Cultures stand on movable shelves in an incubator chamber, and people draw these out by hand.

- Load: 10 kg (100 N), spread evenly. Room for at least 16 plates of 127.76 × 85.48 mm in one layer. Air must pass through.
- The side walls are 560 mm apart. The glass door is 505 mm from the rear wall, whose edges are rounded R15.
- At each level, each side wall has three ledges, 100 mm long, centred 91, 254 and 417 mm from the rear wall. Their tops fall 6 mm over the 10 mm that they stand out.
- A stop on each wall, 364 mm from the rear, begins 10 mm above the ledge's top edge. It must hold the shelf's side down when the shelf is drawn out.
- Levels are 75 mm apart.
- 37 °C at 90 % humidity, 70 % ethanol, 180 °C dry heat.
- 4,500 a year.

Twenty plates fit, four across and five deep, on a shelf of 557 × 468 mm. That leaves 1.5 mm at each side wall, and the rounded lower bends settle on the sloping ledges.

The sheet is 1.5 mm stainless 304, which bears the damp, the ethanol and the heat. A turret punch makes the 554 equal 10 mm holes with one tool, and a brake folds the edges. The webs are 9.8 mm wide, so the sheet stays flat. A strip of 40 × 170 mm in the middle is left plain.

Side and rear flanges stand up 11.5 mm. The side ones end 9.3 mm above the ledge's top edge, so they slide under the stops. Half the load on the rear flange alone gives 50 × 557 / 8 = 3,480 N·mm, over 33 mm³, or 105 MPa, about half the yield.

The front edge turns down instead, 17 mm deep. Plates slide off over it, fingers can pull on it, and it stays in front of the first ledge.

The model, in CadQuery:

```python
"""Shelf. The origin is the middle of its underside; the rear wall is at y = 249, the ledges' top edges at z = 2.2."""

import cadquery as cq

THICK = 1.5
SHELF_W = 557
SHELF_D = 468
SHELF_RIM = 11.5
SHELF_LIP = 17
PERF_D, PERF_PITCH, PERF_COUNT, PERF_BLANK = 10, 28, (19, 16), (40, 170)


def flange(height, length):
    """Edge along y of a sheet on z = 0, bent up at x = 0 with an inside radius of one thickness."""
    bend = 2 * THICK
    return (
        cq.Workplane("XZ")
        .moveTo(2 * bend, 0)
        .lineTo(bend, 0)
        .tangentArcPoint((0, bend), relative=False)
        .lineTo(0, height)
        .lineTo(THICK, height)
        .lineTo(THICK, bend)
        .tangentArcPoint((bend, THICK), relative=False)
        .lineTo(2 * bend, THICK)
        .close()
        .extrude(length / 2, both=True)
    )


def perforations():
    nx, ny = PERF_COUNT
    spots = [((i - (nx - k - 1) / 2) * PERF_PITCH, (j - (ny - k - 1) / 2) * PERF_PITCH) for k in (0, 1) for j in range(ny - k) for i in range(nx - k)]
    return [(x, y) for x, y in spots if abs(x) > PERF_BLANK[0] / 2 or abs(y) > PERF_BLANK[1] / 2]


relief = 3 * THICK  # corner reliefs
bend = 2 * THICK
width, depth = SHELF_W - 2 * relief, SHELF_D - 2 * relief

# flat sheet, up to the bends
sheet = (
    cq.Workplane("XY")
    .box(SHELF_W - 2 * bend, depth, THICK, centered=(True, True, False))
    .union(cq.Workplane("XY").box(width, SHELF_D - 2 * bend, THICK, centered=(True, True, False)))
)

# rims turned up at the sides and back, lip turned down at the front
left = flange(SHELF_RIM, depth).translate((-SHELF_W / 2, 0, 0))
right = left.rotate((0, 0, 0), (0, 0, 1), 180)
back = flange(SHELF_RIM, width).rotate((0, 0, 0), (0, 0, 1), -90).translate((0, SHELF_D / 2, 0))
front = (
    flange(SHELF_LIP, width)
    .rotate((0, 0, 0), (1, 0, 0), 180)
    .rotate((0, 0, 0), (0, 0, 1), 90)
    .translate((0, -SHELF_D / 2, THICK))
)

result = (
    sheet.union(left)
    .union(right)
    .union(back)
    .union(front)
    .pushPoints(perforations())
    .circle(PERF_D / 2)
    .cutBlind(THICK)
)
```
